Design the outer skin of the right service door of an outdoor sweeping robot; 200 a year. Coordinates in mm: x from the centreline, y from the nose, z from the floor.

The door lies flush with the body side, which runs smoothly from one of these sections to the next. Each section is straight between its x,z corners: top crease, shoulder, waist and foot. The corners are blended from 12 either side, but the waist from 62 at y 290, from 72 at y 490 and from 76 at the other three:
- y 290: 350,847; 428,753; 423,546; 346,453
- y 490: 350,917; 447,801; 440,556; 358,453
- y 750: 349,978; 452,831; 446,560; 362,453
- y 900: 348,991; 448,837; 443,560; 362,453
- y 1080: 345,985; 437,838; 433,560; 358,453

Its rebate is 11 deep. The rebate's wall slopes in under the door at 32° to the skin, which it meets at y,z corners 296,494; 1030,494; 1030,836; 1007,966; 820,972; 638,942; 467,896; 305,824; 296,756, rounded in turn to radii of 28, 28, 208, 58, 508, 908, 908, 28 and 208. The HDPE body grows and varies.

A 580 long handle bar has its back at x 448, centred at y 648, z 670, raked 5° with its rear end up, and splayed 1.2° with its rear end out. Two M6 screws hold it, 125 either side of centre. Fingers must pass behind it. A lock with a 10 mm neck sits at y 663, 42 % down from top crease to shoulder. A liner bonded behind stiffens the door against its seal, 35 N/m.

The door is a large, shallow, curved skin, and 200 a year does not justify an injection mould of this size. I vacuum form it from 4 mm ABS, which thins to about the 3 mm drawn as it stretches over the tool and into the recess, then rout the outline and drill it. The bonded liner makes a closed box of it, so the skin needs no ribs.

Its outer face follows the body's sections, so it sits flush. The outline stays 8 mm inside the rebate all round at the outer face. The rebate's wall slopes in under the door, so a square back edge would have only 8 − 3 / tan 32° = 3.2 mm left. ABS and HDPE differ by under 2 mm over this length at 40 K, which is 1 mm at each end, as the lock sits in the middle. A large HDPE moulding can vary by 1 %, or 3.6 mm over the 359 mm from the lock to either end. Together that is 4.6 mm, so a square edge could miss its rebate by 1.4 mm. I therefore rout a step into the back edge all round, 1.5 mm deep and 2.5 mm wide. The gap is then 8 − 1.5 / tan 32° = 5.6 mm behind the lip that remains, and 3.2 + 2.5 = 5.7 mm at the door's back, so at least 1 mm is to spare.

Behind the handle I form a recess whose floor lies 24 mm behind the bar, deep enough for fingers. Its walls rise at 45° and then flatten toward the skin, so the sheet draws in without a steep corner and leaves the tool freely.

Two 6.6 mm holes in the recess floor take the handle's M6 screws. An 11 mm hole clears the lock's neck.

The part in build123d (millimetres):

```python
"""Door right."""

import math
from bisect import bisect
from functools import cache
from build123d import *

def oblong(u0, u1, v0, v1, radius=0):
    return [(u0, v0, radius), (u1, v0, radius), (u1, v1, radius), (u0, v1, radius)]


SHELL_FOOT = 453
SHELL_ROWS = [
    (2, 0, 738, 731, 723, 339, 708, 380, 657, 382, 514, 320, 453, 8),
    (70, 0, 795, 786, 765, 343, 745, 389, 676, 390, 522, 326, 453, 22),
    (150, 0, 840, 832, 802, 347, 784, 403, 702, 402, 532, 334, 453, 40),
    (290, 0, 896, 887, 857, 350, 847, 428, 753, 423, 546, 346, 453, 62),
    (490, 0, 948, 940, 920, 350, 917, 447, 801, 440, 556, 358, 453, 72),
    (750, 0, 997, 991, 982, 349, 978, 452, 831, 446, 560, 362, 453, 76),
    (900, 0.01, 1011, 1005, 1001, 348, 991, 448, 837, 443, 560, 362, 453, 76),
    (1080, 0.05, 1009, 1004, 1000, 345, 985, 437, 838, 433, 560, 358, 453, 76),
    (1270, 0.11, 994, 989, 985, 336, 964, 417, 835, 414, 560, 346, 453, 70),
    (1345, 0.15, 978, 973, 969, 322, 945, 398, 830, 396, 562, 332, 462, 60),
    (1392, 0.18, 958, 953, 949, 300, 925, 370, 822, 368, 580, 310, 494, 45),
]
STRIP_IN, STRIP_OUT = 160, 213  # half widths of the hood's raised centre strip
CREASE_BLEND = (12, 12, 12, 12)
DOOR_WALL = 3
EDGE_STEP = (1.5, 2.5)  # deep and wide, routed behind the door's rim to clear the rebate's sloping wall
DOOR = [(304, 502, 20), (1022, 502, 20), (1022, 835, 200), (1000, 958, 50), (820, 964, 500), (640, 934, 900), (470, 888, 900), (312, 818, 20), (304, 755, 200)]
DOOR_LOCK_Y, DOOR_LOCK_SHARE = 663, 0.42  # down the shoulder from the top crease
HANDLE_AT, HANDLE_RAKE, HANDLE_SPLAY = (448, 648, 670), 5, 1.2
HANDLE_POSTS = (-125, 125)
RECESS = [(-198, -58, 32), (198, -68, 32), (198, 66, 32), (-198, 52, 32)]
RECESS_DEPTH = 24
ADD, CUT, KEEP = Mode.ADD, Mode.SUBTRACT, Mode.INTERSECT


def across(axis, at=0):
    """The sketch plane square to an axis: (y, z) across X, (x, z) across Y, (x, y) across Z."""
    return {"X": Plane.YZ.offset(at), "Y": Plane.XZ.offset(-at), "Z": Plane.XY.offset(at)}[axis]


def way(axis):
    return Vector(*(float(axis == name) for name in "XYZ"))


def outline(corners, plane=Plane.XY):
    """A face from corners (u, v), or (u, v, radius) where a corner is rounded."""
    points, marks = [Vector(*c[:2]) for c in corners], []
    for k, p in enumerate(points):
        radius = corners[k][2] if len(corners[k]) > 2 else 0
        back, on = (points[k - 1] - p).normalized(), (points[(k + 1) % len(points)] - p).normalized()
        if radius:
            half = math.radians(back.get_angle(on)) / 2
            reach = radius / math.tan(half)
            marks.append((p + back * reach, p + (back + on).normalized() * radius * (1 / math.sin(half) - 1), p + on * reach))
        else:
            marks.append((p,))
    edges = []
    for here, after in zip(marks, marks[1:] + marks[:1]):
        if len(here) == 3:
            edges.append(Edge.make_three_point_arc(*here))
        if (after[0] - here[-1]).length > 1e-6:
            edges.append(Edge.make_line(here[-1], after[0]))
    return plane * Face(Wire(edges))


def shifted(line, by, closed=True):
    """A polyline moved to its left by a distance."""
    points, out = [Vector(*c[:2]) for c in line], []
    for k, p in enumerate(points):
        runs = [(p - points[k - 1]).normalized()] * (closed or k > 0) + [(points[(k + 1) % len(points)] - p).normalized()] * (closed or k < len(points) - 1)
        a, b = (Vector(-run.Y, run.X) for run in (runs[0], runs[-1]))
        q = p + (a + b) * (by / (1 + a.dot(b)))
        out.append((q.X, q.Y))
    return out


def inset(corners, by):
    """A convex, anticlockwise outline made smaller all round."""
    return [(*p, max(c[2] - by, 0)) if len(c) > 2 else p for p, c in zip(shifted(corners, by), corners)]


def prism(axis, corners, start, end, mode=ADD):
    extrude(outline(corners, across(axis, start)), end - start, way(axis), mode=mode)


def block(x0, x1, y0, y1, z0, z1, radius=0, mode=ADD):
    prism("Z", oblong(x0, x1, y0, y1, radius), z0, z1, mode)


def facing(place, axis, x_dir=None):
    """A place whose Z points along an axis."""
    axis = Vector(axis).normalized()
    return Location(Plane(place, x_dir or ((0, 1, 0) if abs(axis.X) > 0.5 else Vector(1, 0, 0) - axis * axis.X), axis))


def shell_row(y):
    """The shell's sizes at y, on curves through the rows that never overshoot them."""
    steps = [b[0] - a[0] for a, b in zip(SHELL_ROWS, SHELL_ROWS[1:])]
    rates = [[(v - u) / h for u, v in zip(a, b)] for a, b, h in zip(SHELL_ROWS, SHELL_ROWS[1:], steps)]
    inner = [[2 * p * q / (p + q) if p * q > 0 else 0 for p, q in zip(a, b)] for a, b in zip(rates, rates[1:])]
    slopes = [[1.5 * r - 0.5 * s for r, s in zip(rates[0], inner[0])], *inner, [1.5 * r - 0.5 * s for r, s in zip(rates[-1], inner[-1])]]
    k = min(max(bisect([row[0] for row in SHELL_ROWS], y) - 1, 0), len(steps) - 1)
    t, h = (y - SHELL_ROWS[k][0]) / steps[k], steps[k]
    return [(1 + 2 * t) * (1 - t) ** 2 * a + t * (1 - t) ** 2 * h * p + t * t * (3 - 2 * t) * b + t * t * (t - 1) * h * q for a, b, p, q in zip(SHELL_ROWS[k], SHELL_ROWS[k + 1], slopes[k], slopes[k + 1])]


def shell_corners(y):
    """The corners of a section's right half, from the top middle round to the bottom middle."""
    _, lean, crown, inner, outer, *rest = shell_row(y)
    flat = [(0, crown), (STRIP_IN, inner), (STRIP_OUT, outer), *zip(rest[0:8:2], rest[1:8:2]), (0, rest[7])]
    return [Vector(x, y - lean * (z - SHELL_FOOT), z) for x, z in flat]


def shell_point(y, facet, share):
    """A point on a facet and the normal there. Facets: 0 centre strip, 2 top, 3 shoulder, 4 side."""
    before, here, after = ([c[facet] + (c[facet + 1] - c[facet]) * share, c[facet + 1] - c[facet]] for c in map(shell_corners, (y - 1, y, y + 1)))
    return here[0], here[1].cross(after[0] - before[0]).normalized()


def on_shell(side, y, facet, share, lift=0):
    point, normal = (Vector(side * v.X, v.Y, v.Z) for v in shell_point(y, facet, share))
    return facing(point + normal * lift, normal)


def section_normal(y):
    return Vector(0, 1, shell_row(y)[1]).normalized()


def moved_in(corners, normal, depths):
    """Corners moved inward in their plane; depths holds each facet's distance at its two ends."""
    outs = [(b - a).cross(normal).normalized() for a, b in zip(corners, corners[1:])]
    ends = [(Vector(-outs[0].X, outs[0].Y, outs[0].Z), depths[0][0]), *((o, d[k]) for o, d in zip(outs, depths) for k in (0, 1)), (outs[-1], depths[-1][1])]
    moved = []
    for p, (a, da), (b, db) in zip(corners, ends[::2], ends[1::2]):
        gap = b - a
        moved.append(p - (a + b) * ((da + db) / 2 / (1 + a.dot(b))) - gap * ((db - da) / (gap.dot(gap) + 0.01)))
    return moved


def shell_section(y, depth):
    normal, corners = section_normal(y), shell_corners(y)
    return moved_in(corners, normal, [[depth / math.sqrt(1 - shell_point(y, k, end)[1].dot(normal) ** 2) for end in (0, 1)] for k in range(len(corners) - 1)])


def blended(half, y, depth):
    """The closed wire through a section's corners, each with its blend."""
    blends = [STRIP_IN / 2, *CREASE_BLEND, shell_row(y)[-1], CREASE_BLEND[-1]]
    points = half[:-1] + [Vector(-p.X, p.Y, p.Z) for p in half[-2:0:-1]]
    marks = []
    for k, (p, reach) in enumerate(zip(points, blends + blends[:0:-1])):
        back, on = (points[k - 1] - p).normalized(), (points[(k + 1) % len(points)] - p).normalized()
        reach -= depth * math.tan(math.radians(180 - back.get_angle(on)) / 2) * math.copysign(1, back.cross(on).Y * -1)
        marks.append((p + back * reach, p, p + on * reach))
    return Wire([e for here, after in zip(marks, marks[1:] + marks[:1]) for e in (Edge.make_bezier(*here), Edge.make_line(here[2], after[0]))])


@cache
def flank(depth):
    """The length of the skin that the doors lie in."""
    return Solid.make_loft([blended(shell_section(y, depth), y, depth) for y in range(240, 1091, 50)])


def handle_place(side=1):
    """The back of a door handle: X along it, Z outward."""
    return Pos(side * HANDLE_AT[0], *HANDLE_AT[1:]) * Rot(Z=-side * HANDLE_SPLAY) * Rot(X=HANDLE_RAKE) * facing((0, 0, 0), (side, 0, 0))


def recess(grown):
    """The finger recess behind the handle, grown into the door by a distance."""
    wall = shifted([(40, -RECESS_DEPTH), (26, -RECESS_DEPTH), (10, -8), (-29, 8)], grown, False)[1:]
    return handle_place() * Solid.make_loft([outline(inset(RECESS, by), Plane.XY.offset(z)).outer_wire() for by, z in wall], True)


def door_form(grown=0):
    """What the door's inner face encloses; grown by the wall, its outer face."""
    body = flank(DOOR_WALL - grown)
    with BuildPart() as form:
        add(body)
        block(320, 500, 260, 1070, 480, 990, mode=KEEP)
        add(recess(DOOR_WALL - grown), mode=CUT)
    return form.part


def door_drillings():
    return [(on_shell(1, DOOR_LOCK_Y, 3, DOOR_LOCK_SHARE), 11), *((handle_place() * Pos(u, 0, -RECESS_DEPTH), 6.6) for u in HANDLE_POSTS)]


@cache
def make_door_right():
    outer, inner, behind_lip = door_form(DOOR_WALL), door_form(), flank(DOOR_WALL - EDGE_STEP[0])
    with BuildPart() as door:
        prism("X", DOOR, 330, 490)
        add(behind_lip, mode=CUT)
        prism("X", inset(DOOR, EDGE_STEP[1]), 330, 490)
        add(outer, mode=KEEP)
        add(inner, mode=CUT)
        for place, diameter in door_drillings():
            with Locations(place):
                Cylinder(diameter / 2, 4 * DOOR_WALL, mode=CUT)
    return door.part


result = make_door_right()
```
